This support holds the left side of a racing quadcopter's camera. The pilot sets the tilt by hand, from 20 to 50 degrees up. 1,000 left-hand pieces a year.

Datum: craft centre on the main plate's top; x left, y back, z up, in mm.
- Camera: 14 wide, centred on x = 0. It tilts about an M2 thread, 3.6 deep, in its side at y = -39.3, z = 9. Its flat back is 4.5 behind that axis. It must not swing far past its range.
- Plate: M2 screws from below at (9.8, -43.3) and (9.8, -36.3).
- Canopy: a 1.2 wall whose outer face is at x = 13.6 at z = 23 and leans out by 1 degree downward. Its lower edge is at z = 1.8. An M2 screw from outside fixes it at y = -43.5, z = 6.3. A 2.2 hole through the wall at y = -39.3, z = 9 lets a key in to the camera's screw.

The camera keeps its angle with the canopy off, yet a key can reach its screw with the canopy on. The canopy's edge and screw need protection in crashes. Propellers pass at x = 19.

The camera must be clamped independently of the canopy, so the support has an inner cheek for the camera and an outer guard, with a slot between them for the canopy's wall. That shape, with holes from below and from the side, suits printing; I use PETG.

The cheek starts at x = 7, against the camera. The camera's screw sits in a counterbore with its seat at x = 10.7, so the head lies inside the canopy and stays tight when the canopy comes off. A 4.3 mm wide slot in the guard gives access to both this screw and the canopy's.

A wedge behind the camera, 2.4 mm wide, has two faces that meet the camera's back at 15 and 55 degrees, just outside the range asked for.

The guard is 1.9 mm thick and ends at x = 16.3, clear of the propellers. Three 3 mm holes, two in the foot and one in the cheek, take threaded inserts, because screws soon strip printed threads.

CAD program (CadQuery, mm):

```python
"""Camera support left."""

import math
import cadquery as cq

M2_CLEAR = 2.2
INSERT_D = 3
INSERT_HOLE_H = 3.6
SUPPORT_FEET = [(9.8, -43.3), (9.8, -36.3)]
CANOPY_WALL = 1.2
CANOPY_DRAFT = 1
EAVE = 23
HEM = 1.8
CANOPY_PLAN = [(13.6, -59), (13.6, -4.5), (16.4, 11.5), (16.4, 40), (0, 42)]  # half outline at the eaves
NOSE_SCREW = (-43.5, 6.3)  # y and z of the screw in each side
CAMERA_W = 14
CAMERA_BACK = 4.5
PIVOT_Y, PIVOT_Z = -39.3, 9
TILT_RANGE = (15, 55)
SUPPORT_OUT = 16.3
SUPPORT_PROFILE = [(-46.5, 0), (-46.5, 9.7), (-39.5, 13), (-33.3, 8), (-33.3, 0)]
STOP_W = 2.4  # a wedge behind the camera ends its tilt both ways
SUPPORT_KEY_HOLE = 4.3
SLOT_PLAY = 0.4
CAMERA_SEAT = 10.7  # the camera screws' heads lie sunk in the cheeks, inside the canopy


def slope(degrees):
    return math.tan(math.radians(degrees))


def polar(r, degrees):
    return r * math.cos(math.radians(degrees)), r * math.sin(math.radians(degrees))


def canopy_side(z):
    """The outside of the nose's side wall at that height."""
    return CANOPY_PLAN[0][0] + (EAVE - z) * slope(CANOPY_DRAFT)


NOSE_INSERT_X = canopy_side(NOSE_SCREW[1] + INSERT_D / 2) - CANOPY_WALL


def tilt_stop():
    """The wedge's two faces lie on the camera's back at the two ends of its range."""
    low, high = TILT_RANGE
    behind, below = polar(CAMERA_BACK / math.cos(math.radians(high - low) / 2), (low + high) / 2)
    y, z = PIVOT_Y + behind, PIVOT_Z - below
    back = SUPPORT_PROFILE[-1][0]
    return [(y - z * slope(low), 0), (y, z), (back, z + (back - y) / slope(high)), (back, 0)]


def make_camera_support_left():
    """A cheek for the camera and a guard outside, with the canopy's wall in the slot between them."""
    top = max(z for _, z in SUPPORT_PROFILE) + 1
    inner = cq.Workplane("YZ", origin=(CAMERA_W / 2, 0, 0))
    support = inner.polyline(SUPPORT_PROFILE).close().extrude(SUPPORT_OUT - CAMERA_W / 2)
    support = support.union(inner.polyline(tilt_stop()).close().extrude(-STOP_W))

    outside, floor = canopy_side(HEM) + SLOT_PLAY, HEM - SLOT_PLAY
    slot = [(canopy_side(floor) - CANOPY_WALL, floor), (outside, floor), (outside, top), (canopy_side(top) - CANOPY_WALL, top)]
    support = support.cut(cq.Workplane("XZ").polyline(slot).close().extrude(60, both=True))

    # both screws pass through the guard
    dy, dz = PIVOT_Y - NOSE_SCREW[0], PIVOT_Z - NOSE_SCREW[1]
    key_hole = (
        cq.Workplane("YZ", origin=(outside, 0, 0))
        .center(NOSE_SCREW[0] + dy / 2, NOSE_SCREW[1] + dz / 2)
        .slot2D(math.hypot(dy, dz) + SUPPORT_KEY_HOLE, SUPPORT_KEY_HOLE, math.degrees(math.atan2(dz, dy)))
        .extrude(SUPPORT_OUT - outside)
    )
    support = support.cut(key_hole)

    support = (
        support.copyWorkplane(cq.Workplane("YZ", origin=(outside, 0, 0)))
        .pushPoints([(PIVOT_Y, PIVOT_Z)])
        .cboreHole(M2_CLEAR, SUPPORT_KEY_HOLE, outside - CAMERA_SEAT)
    )

    nose_insert = (
        cq.Workplane("YZ", origin=(NOSE_INSERT_X - INSERT_HOLE_H - 0.5, *NOSE_SCREW))
        .circle(INSERT_D / 2)
        .extrude(INSERT_HOLE_H + 1)
    )
    feet = cq.Workplane("XY").pushPoints(SUPPORT_FEET).circle(INSERT_D / 2).extrude(INSERT_HOLE_H)
    return support.cut(nose_insert).cut(feet)


result = make_camera_support_left()
```
